- Pin on a centrifuge's lid that the lock catches.
- Datum: its seat on the lid; sizes in mm downward along its axis.
- Lid: M6 thread, 10 deep. Height must be adjustable, then locked.
- Passes a deck collar (bore 9.4, top at 5) and a steel plate's slot, 9.4 x 7, from 11 to 14. Both are centred 1 in front of the striker's axis, to leave room for the swing. The slot is long fore and aft, and flared to 10 diameter at its underside.
- Swings with the lid about an axis 172.5 behind and 7 above the seat.
- Latch finger: rests 1.75 from the axis, from 15.9 to 22.5 down. The striker must push it aside on the way in and leave freely when it is withdrawn.
- A sprung plunger, 6.5 diameter, must be pushed down to 27.5.
- Pull when locked: 216 N, borne on the finger's lower edge.
- Touched by hands and ethanol. 4,000 a year.

All its shapes are round and it stands exposed on the lid, so I turn it from 303 stainless.

The body is 6.5 mm, which passes the 7 mm slot, and ends 27.5 mm below the seat to push the plunger home. The nose tapers to 3 mm over 3.5 mm and wedges the latch aside.

Behind the head, a 3.5 mm neck runs from 15.2 to 22.6 mm, 0.1 mm longer than the finger below. The lower shoulder is square and overlaps the finger by 1.5 mm. The upper one is a cone, so it can't hang on an edge as the lid swings down. On the way up, the flare under the slot leads the square one in.

The pull bears on one side of the neck: 216 / 9.6 in tension plus 216 x 2.4 / 4.2 in bending is about 146 MPa, below the steel's yield.

The M6 thread reaches 8 mm into the lid and continues below the seat for a lock nut. A 2 mm cross hole takes a rod for setting the height.

The model, in build123d:

```python
"""Striker. Z = 0 is its seat on the lid and Z points up, so sizes below the seat are negative here."""

from build123d import *

WALL = 2.5
TOWER_Z = 235.5
FLANGE_Z = TOWER_Z - WALL  # top of the slotted steel plate
GUARD_T = 3
GUARD_Z = FLANGE_Z - GUARD_T
STRIKER_X, STRIKER_Y, STRIKER_Z, STRIKER_D, NECK_D, STRIKER_OUT = -81, 69, 244, 6.5, 3.5, 12
STRIKER_THREAD = 6
LOCK = Plane.YZ.location * Pos(STRIKER_Y, GUARD_Z, STRIKER_X - STRIKER_OUT)
CATCH = -8.5
TIP = -13.5
FINGER = 6.6  # height of the latch's finger, which lies in the striker's neck; a fixed steel flange just above the finger backs it against a pull


def turned(profile):
    """A round body from its half section, as (radius, z)."""
    with BuildPart() as part:
        with BuildSketch(Plane.XZ):
            Polygon(*profile, align=None)
        revolve(axis=Axis.Z)
    return part.part


STRIKER_L = STRIKER_Z - LOCK.position.Z - TIP
STRIKER = [(0, 8), (STRIKER_THREAD / 2 - 0.7, 8), (STRIKER_THREAD / 2, 7.3), (STRIKER_THREAD / 2, -6), (STRIKER_D / 2, -6.5)] + [
    (d / 2, z - STRIKER_L) for d, z in ((STRIKER_D, CATCH - TIP + FINGER + 3.7), (NECK_D, CATCH - TIP + FINGER + 0.7), (NECK_D, CATCH - TIP - 0.1), (STRIKER_D, CATCH - TIP - 0.1), (STRIKER_D, 3.5), (3, 0), (0, 0))]
TOMMY_D, TOMMY_Z = 2, -9

with BuildPart() as part:
    add(turned(STRIKER))
    with Locations((0, 0, TOMMY_Z)):
        Cylinder(TOMMY_D / 2, 2 * STRIKER_D, rotation=(90, 0, 0), mode=Mode.SUBTRACT)

result = part.part
```
